- Link between a gearbox output and a robot's forearm tube; it turns with the forearm, ±190°.
- Datum: gearbox output face, forearm direction positive.
- Gearbox: output 97 mm across, 12 M5 threads on a 72 mm circle. The fixed housing's ring ends at −4 mm.
- Forearm tube: face at +15, flange 152 mm, pilot bore 116 mm and 5 deep, eight M6 clearance holes on a 137 mm circle. A locating pin with a 6 mm shank sits 68.5 mm from the axis.
- A plastic cable tube snaps into a 33 mm bore on the axis, between 0 and +19.
- A setting gauge needs a 4 mm hole in the rim at +6.
- Loads: 900 N m bending, 95 N m twist.
- 300 a year.

Both neighbours are round and need to share one axis, so I turn the flange and drill its holes in a jig. 6061-T6 keeps weight off the arm and holds threads well.

A recess, 97 mm and 3 deep, centres it on the gearbox. On the other side a 4 mm high spigot, 0.04 mm under 116, centres the tube. The rim stops 1 mm short of the fixed housing.

The rim is 18 mm thick. Bending puts 4 × 900 / (8 × 0.137) = 3.3 kN on the worst M6 screw. The M5 screws hold the plate against that pull, 32.5 mm further in. There it is 19 mm thick, with 20 mm of width between the holes for each M6 screw: 3,285 × 32.5 / (20 × 19² / 6) = 89 MPa, a third of 6061-T6's yield strength. The rim's thickness also leaves about 7 mm behind the pin's hole, drill point included.

The M5 screws go in from the tube's side, with their heads on the spigot's face, so they are tightened before the tube covers them.

The model, in build123d:

```python
"""Roll flange. z runs along the forearm; the gearbox output's face, the brief's datum, lies at z = 209."""

import math
from collections import namedtuple
from build123d import *

LEAD_IN = 0.5
SEAL_LEAD_IN, SEAL_ANGLE = 2, 30  # long, and degrees from the axis, where an O-ring goes into a bore
PITCH = {3: 0.5, 4: 0.7, 5: 0.8, 6: 1, 8: 1.25, 10: 1.5, 12: 1.75, 16: 2}  # ISO 261
CLEAR = {3: 3.4, 4: 4.5, 5: 5.5, 6: 6.6, 8: 9, 10: 11, 12: 13.5, 16: 18}  # ISO 273
X, Y, Z = Vector(1, 0, 0), Vector(0, 1, 0), Vector(0, 0, 1)
ORIGIN = Vector(0, 0, 0)


def outline(corners):
    """A face in XY through corners (x, y) or (x, y, radius)."""
    points, runs = [Vector(c[0], c[1]) for c in corners], []
    for k, corner in enumerate(corners):
        at, radius = points[k], corner[2] if len(corner) > 2 else 0
        back, on = (points[k - 1] - at).normalized(), (points[(k + 1) % len(points)] - at).normalized()
        half = math.radians(back.get_angle(on)) / 2
        reach, bulge = radius / math.tan(half), radius / math.sin(half) - radius
        runs.append((at + back * reach, at + (back + on).normalized() * bulge, at + on * reach) if radius else (at,))
    edges = []
    for run, following in zip(runs, runs[1:] + runs[:1]):
        if len(run) == 3:
            edges.append(Edge.make_three_point_arc(*run))
        if (run[-1] - following[0]).length > 1e-6:
            edges.append(Edge.make_line(run[-1], following[0]))
    face = Face(Wire(edges))
    return face if face.normal_at().Z > 0 else outline(corners[::-1])


def oblong(x0, x1, y0, y1, radius=0):
    return [(x0, y0, radius), (x1, y0, radius), (x1, y1, radius), (x0, y1, radius)]


def prism(plane, corners, height):
    return Solid.extrude(plane * outline(corners), plane.z_dir * height)


def spun(profile, at=ORIGIN, way=Z):
    """A body of revolution from (radius, height) or (radius, height, fillet)."""
    return seat(at, way) * Solid.revolve(Plane.XZ * outline(profile), 360, Axis.Z)


def rod(at, way, d, length):
    return Solid.make_cylinder(d / 2, length, Plane(seat(at, way)))


def across(way):
    """The two axes that sizes on a face are given along."""
    if abs(way.Y) > 0.999:
        return X, Z
    return (Y, Z) if abs(way.X) > 0.999 else (Y.cross(way).normalized() * math.copysign(1, way.Z), Y)


def seat(at, way):
    return Plane(at, x_dir=across(way)[0], z_dir=way).location


def ring(at, way, circle, count, start=0):
    u, v = across(way)
    turns = [math.radians(start + 360 * k / count) for k in range(count)]
    return [Vector(at) + (u * math.cos(t) + v * math.sin(t)) * (circle / 2) for t in turns]


Cut = namedtuple("Cut", "kind way spots size depth more")


def spots_of(spots):
    return [Vector(s) for s in (spots if isinstance(spots, list) else [spots])]


def lead_in(cut):
    """How much wider a bore's mouth is a side, and how long its lead-in."""
    return (SEAL_LEAD_IN * math.tan(math.radians(SEAL_ANGLE)), SEAL_LEAD_IN) if cut.kind == "seal bore" else (LEAD_IN, LEAD_IN)


def drilled(way, spots, d, depth):
    return Cut("drill", way, spots_of(spots), d, depth, None)


def reamed(way, spots, d, depth):
    return Cut("ream", way, spots_of(spots), d, depth, None)


def blind_reamed(way, spots, d, depth):
    return Cut("ream", way, spots_of(spots), d, depth, REAM_RUN_OUT)


def tapped(way, spots, m, depth, pitch=None):
    return Cut("tap", way, spots_of(spots), m, depth, pitch or PITCH[m])


CUTTER_CORNER = 9.525  # of a 3/4 inch end mill
DRILL_POINT = math.tan(math.radians(20)) / 2  # height of a 140 degree point over its diameter
TAP_RUN_OUT = 2.5  # pitches that the drill goes past the thread
REAM_RUN_OUT, REAM_STOCK = 0.6, 0.2  # the drill goes so far past the reamer, and is so much smaller


def cutters(cut):
    for spot in cut.spots:
        if cut.kind == "face" and isinstance(cut.size, tuple):
            w, h = cut.size
            yield prism(Plane(seat(spot, cut.way)), oblong(-w / 2, w / 2, -h / 2, h / 2, CUTTER_CORNER), cut.depth)
        elif cut.kind == "face":
            yield rod(spot, cut.way, cut.size, cut.depth)
        elif cut.kind in ("bore", "seal bore"):
            r, (wider, long) = cut.size / 2, lead_in(cut)
            yield spun([(0, 0), (r + wider, 0), (r, -long), (r, -cut.depth), (0, -cut.depth)], spot, cut.way)
        elif cut.kind in ("tap", "ream") and cut.more:
            less, further = (cut.more, TAP_RUN_OUT * cut.more) if cut.kind == "tap" else (REAM_STOCK, cut.more)
            r, core, end = cut.size / 2, round(cut.size - less, 1) / 2, -cut.depth - further
            yield spun([(0, 0), (r, 0), (r, -cut.depth), (core, -cut.depth), (core, end), (0, end - 2 * core * DRILL_POINT)], spot, cut.way)
        elif cut.kind == "drill" and cut.more:
            yield spun([(0, 0), (cut.size / 2, 0), (cut.size / 2, -cut.depth), (0, -cut.depth - cut.more)], spot, cut.way)
        else:
            yield rod(spot, -cut.way, cut.size, cut.depth)


def machined(blank, cuts):
    """The blank with its features cut."""
    with BuildPart() as piece:
        add(blank)
        if cuts:
            add([tool for cut in cuts.values() for tool in cutters(cut)], mode=Mode.SUBTRACT)
    return piece.part


Turned = namedtuple("Turned", "outside inside cuts edge", defaults=({}, LEAD_IN))


def contour(steps, edge, inside=False):
    """The (radius, z) line of a run of steps; a step with a fourth number tapers to that diameter."""
    sign, line = -1 if inside else 1, []
    for k, (d, z0, z1, *taper) in enumerate(steps):
        end = taper[0] if taper else d
        before = steps[k - 1][3 if len(steps[k - 1]) > 3 else 0] if k else None
        after = steps[k + 1][0] if k + 1 < len(steps) else None
        line += [(d / 2 - sign * edge, z0), (d / 2, z0 + edge)] if before is None or sign * (d - before) > 3 * edge else [(d / 2, z0)]
        line += [(end / 2, z1 - edge), (end / 2 - sign * edge, z1)] if after is None or sign * (end - after) > 3 * edge else [(end / 2, z1)]
    return list(dict.fromkeys(line))


Wave = namedtuple("Wave", "name flange body depth face output case_screws output_screws bore shaft hub hub_screws grams")
ROLL_UNIT = Wave("strain wave reducer, hollow unit 32, 50 to 1, 76 N m, bore 36, with crossed roller bearing", (147, 11), 115, 32.5, 28, 97, (132, 12, 5), (72, 12, 5), 36, 44, 54, (45, 6, 4), (3060, 900, 400))
WAVE_PILOT = 3  # the output's depth in the piece that it carries


def screw_ring(at, way, screws, start=0):
    return ring(at, way, screws[0], screws[1], start)


ROLL_TUBE_D = 33
GAUGE_HOLE = 4


def gauge_hole(way, spot):
    return blind_reamed(way, spot, GAUGE_HOLE, 5)


ROLL_SEAT = 181
ROLL_OUTPUT = ROLL_SEAT + ROLL_UNIT.face
TUBE_ROOT, TUBE_END = 224, 712
TUBE_ROOT_FLANGE, TUBE_END_FLANGE = (152, 20), (124, 12)
TUBE_ROOT_SCREWS, TUBE_END_SCREWS = (137, 8, 6), (111, 8, 5)
TUBE_ROOT_PILOT = 116
HEAD_GROOVE = (62, TUBE_ROOT + TUBE_ROOT_FLANGE[1], 8)  # radius, start and width: it takes the heads of the root screws
TUBE_OUTSIDE = [(74, sum(HEAD_GROOVE[1:])), (54.5, 330, 200), (51, 500, 2000), (48.5, TUBE_END - 12)]
TUBE_DOWEL = 5
TUBE_DOWEL_SHANK = 6
TUBE_DOWEL_IN = 9
ROOT_DOWEL, END_DOWEL = Vector(0, TUBE_ROOT_SCREWS[0] / 2, TUBE_ROOT), Vector(0, TUBE_END_SCREWS[0] / 2, TUBE_END)
TUBE_CUTS = {
    "root dowel": blind_reamed(-Z, ROOT_DOWEL, TUBE_DOWEL, 9),
    "end dowel": reamed(Z, END_DOWEL, TUBE_DOWEL, TUBE_END_FLANGE[1]),
    "root screws": drilled(-Z, screw_ring(Z * TUBE_ROOT, Z, TUBE_ROOT_SCREWS, 22.5), CLEAR[6], TUBE_ROOT_FLANGE[1]),
    "flutes": drilled(Z, screw_ring(Z * (TUBE_OUTSIDE[0][1] + 52), Z, TUBE_ROOT_SCREWS, 22.5), 12, 52),
    "end screws": drilled(Z, screw_ring(Z * TUBE_END, Z, TUBE_END_SCREWS, 22.5), CLEAR[5], TUBE_END_FLANGE[1]),
}
PILOT_PLAY = 0.04
ROLL_FLANGE_END = TUBE_ROOT + 4
ROLL_FLANGE = Turned([(TUBE_ROOT_FLANGE[0], ROLL_OUTPUT - WAVE_PILOT, TUBE_ROOT), (TUBE_ROOT_PILOT - PILOT_PLAY, TUBE_ROOT, ROLL_FLANGE_END)],
                     [(ROLL_UNIT.output, ROLL_OUTPUT - WAVE_PILOT, ROLL_OUTPUT), (ROLL_TUBE_D, ROLL_OUTPUT, ROLL_FLANGE_END)],
                     {"output screws": drilled(Z, screw_ring(Z * ROLL_FLANGE_END, Z, ROLL_UNIT.output_screws), CLEAR[5], ROLL_FLANGE_END - ROLL_OUTPUT),
                      "tube screws": tapped(Z, TUBE_CUTS["root screws"].spots, 6, 20),
                      "dowels": blind_reamed(Z, ROOT_DOWEL, TUBE_DOWEL_SHANK, TUBE_DOWEL_IN + 0.5),
                      "gauge hole": gauge_hole(X, (TUBE_ROOT_FLANGE[0] / 2, 0, TUBE_ROOT - 9))})
shape = ROLL_FLANGE

outer = contour(shape.outside, shape.edge)
inner = contour(shape.inside, shape.edge, True) if shape.inside else [(0, outer[0][1]), (0, outer[-1][1])]
with BuildPart() as piece:
    with BuildSketch(Plane.XZ):
        Polygon(*outer, *inner[::-1], align=None)
    revolve(axis=Axis.Z)

result = machined(piece.part, shape.cuts)
```
